Inside a robot joint, a strain-wave gear must be closed toward the motor, and the rear of the motor shaft supported there. Take the gear's rear face as datum. The gear's rim is 110 mm across and 92 inside, and sits in a 110 mm housing bore; twelve M4 screws on a 102 mm circle clamp gear and cover to the housing, and carry 185 N m at peak. A 42 x 7 mm ball bearing lies on the gear's side of the datum and takes thrust both ways; a 37 x 4 mm shaft seal lies on the motor's side, 2.3 mm from the datum, to clear a snap ring on the shaft. The gear's cup is 61 mm wide inside and free for 16 mm. Toward the motor, the winding begins at 4.5 mm from 58 mm diameter outward, and the rotor at 7.5 mm. Grease must stay in the gear. 3,000 a year.

The cover is a disc with a hub that reaches into the gear's cup, where there is room for the bearing without making the joint longer. I turn it from 6061 bar, with the bearing and seal seats in one chucking so that they run true to each other.

The disc is 4 mm thick, which leaves 0.5 mm to the winding. It is clamped between gear and housing, so the joint's torque passes through its faces by friction: 185 / (0.051 × 0.15 × 12) asks 2 kN of each screw.

The hub is 49 mm across, 3.5 mm of wall round the bearing. The bearing rests against the shoulder where the bore narrows to 37 mm for the seal, and a snap-ring groove on its other side takes the opposite thrust. A collar carries the seal's bore to 6.3 mm above the datum, 1.2 mm short of the rotor. A groove 1.5 wide and 0.8 deep, at the inner edge of the gear's rim, takes a thin O-ring against the grease.

The model, in build123d:

```python
"""Large gear cover. Heights count from the joint's output face: the gear's rear face lies at z = 48, and the motor above it."""

import math
from collections import namedtuple
from build123d import *

Thread = namedtuple("Thread", "d depth point", defaults=[140])  # point: the angle of its drill
CLEARANCE = {2: 2.4, 2.5: 2.9, 3: 3.4, 4: 4.5, 5: 5.5, 10: 11}
GEAR_PLAY = 0.005  # the gear and its cover are centred by one bore, H7/h6
LEAD_IN = 0.5
EDGE = 0.3


class Large:
    """Joints 1 to 3."""

    name = "Large"
    radius, belly, crown = 58.6, 60.5, 59.1  # at the faces, at the port's axis, under the cap's edge
    out, top, port = 79.2, 78.5, 66.8  # output face, top of the cap, port face
    rim, trim = (1.4, 34.5, 59.5), (20.5, 44.5, 63)  # lower and upper edge of the trim: back, side, port
    corner, dish, notch = 9, (44, 45), 7.5  # cap: edge radius, sunk centre, depth of the screw notches
    posts = [(49.5, angle, 50) for angle in (45, 135, 225, 315)]  # cap screws: radius, angle, length of the post
    flange, band_width, band_wall = 10, 7, 2
    pilot, bolt_radius, bolt, keyhole = 44, 51, Thread(5, 11.8), 10.5  # face for eight M5x20
    washer = (10, 1)  # 7 kN a screw bears with 170 MPa, and the face holds 430 N m by friction
    gear, spline, ring, cup = 55, 43, 46, 31.3  # radii of the size 25 gear
    gear_face, ring_face, spline_end, ring_end, gear_end, cover_end = 13, 22, 27, 45, 48, 52
    gear_pilot, cam_end = 32, 32
    gear_screws, out_screws, gear_screw = (51, 40), (38.5, 20), Thread(4, 11.2, 118)  # circle radius and length
    journal, bearing, bearing_at = 15, 21, 9.5  # bearings 6806
    track, seal = 15, 18.5  # seal 30 x 37 x 4
    hub = 24.5  # round the rear bearing
    stator, air_gap, stack, end_turns, rotor_seat = 42.5, 27, (57, 85), 4.5, 14.5  # motor 85 x 28
    phase_lead, lead_hole = 2, 8  # 16 AWG in PTFE
    shaft_bore = 11.5  # under the bearings and the rotor
    deck, room, motor_wall, board = 19, 52.8, 53.4, 46
    disc_spring = (0.6, 1.5, 147)  # thickness, free height and force: the brake slips at 1.9 N m, or 190 N m at the joint


BOLTS = 8
BOLT_START = 22.5
GEAR_SCREWS = 12
THIN_GROOVE = (1.5, 0.8)
BEARING_WIDTH = 7
BEARING_GRIP = 0.008
SEAL_WIDTH = 4
BORE_RING = (1.5, 0.6, 1.7)
RING_LAND = 1.3
SEAL_AT = 2.3


def polar(radius, angle):
    return radius * math.cos(math.radians(angle)), radius * math.sin(math.radians(angle))


def bolt_circle(radius, count=BOLTS, start=BOLT_START):
    return [polar(radius, start + 360 * k / count) for k in range(count)]


def gear_holes(s):
    return bolt_circle(s.gear_screws[0], GEAR_SCREWS, 180 / GEAR_SCREWS)


def outline(points, plane=Plane.XY):
    """A face through corners (u, v); a corner (u, v, um, vm) is reached by an arc through (um, vm)."""
    with BuildSketch(plane) as sketch:
        with BuildLine():
            for start, end in zip(points, [*points[1:], points[0]]):
                if len(end) == 4:
                    ThreePointArc(start[:2], end[2:], end[:2])
                else:
                    Line(start[:2], end)
        make_face()
    return sketch.sketch


def turned(points):
    """A solid of revolution about Z through corners (radius, z)."""
    with BuildPart() as part:
        revolve(outline(points, Plane.XZ), Axis.Z)
    return part.part


def ring(inner, outer, low, high):
    return turned([(inner, low), (outer, low), (outer, high), (inner, high)])


def post(radius, low, high, taper=0.0):
    """A pillar that grows by taper for each millimetre of its height."""
    return turned([(0, low), (radius, low), (radius + taper * (high - low), high), (0, high)])


def place(shape, points, plane=Plane.XY, mode=Mode.ADD):
    """Joins a shape to the part that is being built, at each point of a plane."""
    add([plane.location * Pos(*point) * shape for point in points], mode=mode)


def cut(shape, points=((0, 0),), plane=Plane.XY):
    place(shape, points, plane, Mode.SUBTRACT)


def cover_groove(s):
    """Inner and outer radius and both ends of the groove for the O-ring between the gear's rim and the cover."""
    width, depth = THIN_GROOVE
    return s.ring - 0.3, s.ring - 0.3 + width, s.gear_end, s.gear_end + depth


def bore_ring_groove(s):
    """The rear bearing takes the gear's thrust both ways: each of its rings lies between a shoulder and a snap ring."""
    thickness, depth, _ = BORE_RING
    return s.bearing - 0.1, s.bearing + depth, s.gear_end - BEARING_WIDTH - thickness - 0.05, s.gear_end - BEARING_WIDTH


def gear_cover_profile(s):
    """Corners of the section: the gear's side, the motor's side and the bore."""
    low, top, rim, hub = bore_ring_groove(s)[2] - RING_LAND, s.gear_end + SEAL_AT + SEAL_WIDTH, s.gear - GEAR_PLAY, s.hub
    below = [(hub - EDGE, low), (hub, low + EDGE), (hub, s.gear_end), (rim - EDGE, s.gear_end), (rim, s.gear_end + EDGE)]
    beside = [(rim, s.cover_end - LEAD_IN), (rim - LEAD_IN, s.cover_end), (s.seal + 2.5, s.cover_end), (s.seal + 2, top)]
    grip = s.bearing - BEARING_GRIP
    bore = [(s.seal + LEAD_IN, top), (s.seal, top - LEAD_IN), (s.seal, s.gear_end), (grip, s.gear_end), (grip, low + EDGE), (grip + EDGE, low)]
    return below, beside, bore


s = Large

with BuildPart() as part:
    add(turned([corner for side in gear_cover_profile(s) for corner in side]))
    cut(ring(*bore_ring_groove(s)))
    cut(ring(*cover_groove(s)))
    cut(post(CLEARANCE[s.gear_screw.d] / 2, s.gear_end - 1, s.cover_end + 1), gear_holes(s))

result = part.part
```
